Cooked food keeps warm on a rack above a grill, and 35 of these side by side, 21.7 mm apart, form its floor and rear fence. Datum: the axis of the rear rod. Both rods are 5 mm thick and run across under the floor, the second 175 mm in front. Two 4 mm cross members hold the row in line: one under the floor, 148 mm in front, the other behind the fence, 17 mm behind the datum and 27 mm up. The rack carries 2 kg, and a piece of food spans at least three wires. Heat, fat and washing are normal. That makes 700,000 a year.

With so many pieces, each should be one cut and one bend. I use 3 mm mild steel wire, formed on a wire bender, resistance welded where it crosses rods and cross members, and enamelled with the finished rack.

The floor runs from 4 mm in front of the front rod to 14 mm behind the rear one, then turns up to 30 mm above the rod's axis, just past the upper cross member. The bend's centre line has a 5 mm radius, so the inside is 3.5 mm, more than the wire's own thickness. Each weld sinks about 0.3 mm, and the floor's height allows for it.

If 20 N rests on three wires, each takes 6.7 N in the middle of 175 mm: 292 Nmm on 2.65 mm³, or 110 MPa. The gaps are 18.7 mm. The front has no fence.

The part in CadQuery (millimetres):

```python
"""Rack wire."""

import cadquery as cq

RACK_D = 175
WIRE_D = 3
ROD_D = 5
SET_DOWN = 0.3
WIRE_Z = (ROD_D + WIRE_D) / 2 - SET_DOWN
RACK_BACK = 14
RACK_FENCE = 30
RACK_WIRE_R = 5

path = (
    cq.Workplane("YZ")
    .moveTo(-RACK_D - 4, WIRE_Z)
    .lineTo(RACK_BACK - RACK_WIRE_R, WIRE_Z)
    .tangentArcPoint((RACK_BACK, WIRE_Z + RACK_WIRE_R), relative=False)
    .lineTo(RACK_BACK, RACK_FENCE)
)

result = (
    cq.Workplane("XZ", origin=(0, -RACK_D - 4, WIRE_Z))
    .circle(WIRE_D / 2)
    .sweep(path)
)
```
